- Surrounds a propeller at the stern of an underwater vehicle, so that the blades cannot strike the ship's side or the seabed. It also carries part of the tail.
- Datum: the propeller's axis and mid-plane.
- The blade tips sweep 337 mm diameter. The blades reach 19 mm ahead of and behind the mid-plane.
- Three aluminium struts, 9.5 mm thick, hold it at both sides and below. They bear on its outside at 180 mm radius, along the forward 32 mm, and hook over the forward edge.
- Two aluminium lugs, 12.7 mm thick, sit at top and bottom on the aft 32 mm of the outside. They carry a tail plate, which brings in 250 N up or down; assume that one lug takes it all.
- Sea water, with knocks in handling.
- Six a year.

Two things set this ring: clearance to the blades, and the tail load entering at one lug between two struts.

It is a strip of 4.76 mm aluminium 5052-H32, cut by laser, rolled to 360 mm outside and seam welded. 5052 rolls without cracking and welds to the struts and lugs. The inside measures 350.5 mm, which leaves about 7 mm at the blade tips.

A 250 N load at the top bends the half ring by about 0.18 x 250 x 178 = 8 N m. If only the 32 mm under the lug carries it, the stress is 66 MPa, below the 90 MPa or so that 5052 keeps beside a weld. Sheet of 3 mm would reach about 167 MPa there and yield.

The ring is 75 mm long. It covers the blades fore and aft, and gives struts and lugs 32 mm each without their welds meeting. Paint follows welding.

CAD program (FreeCAD, mm):

```python
"""Guard ring. X points forward along the propeller's axis, and the propeller's mid-plane lies at X = -1977.7."""

import FreeCAD as App
import Part
from FreeCAD import Vector

RING_D = 360
RING_T = 4.76
RING_FORE = -1940
RING_L = 75

fore = Vector(RING_FORE, 0, 0)
aft = Vector(-1, 0, 0)

outer = Part.makeCylinder(RING_D / 2, RING_L, fore, aft)
inner = Part.makeCylinder(RING_D / 2 - RING_T, RING_L, fore, aft)
ring = outer.cut(inner)

result = ring
Part.show(result)
```
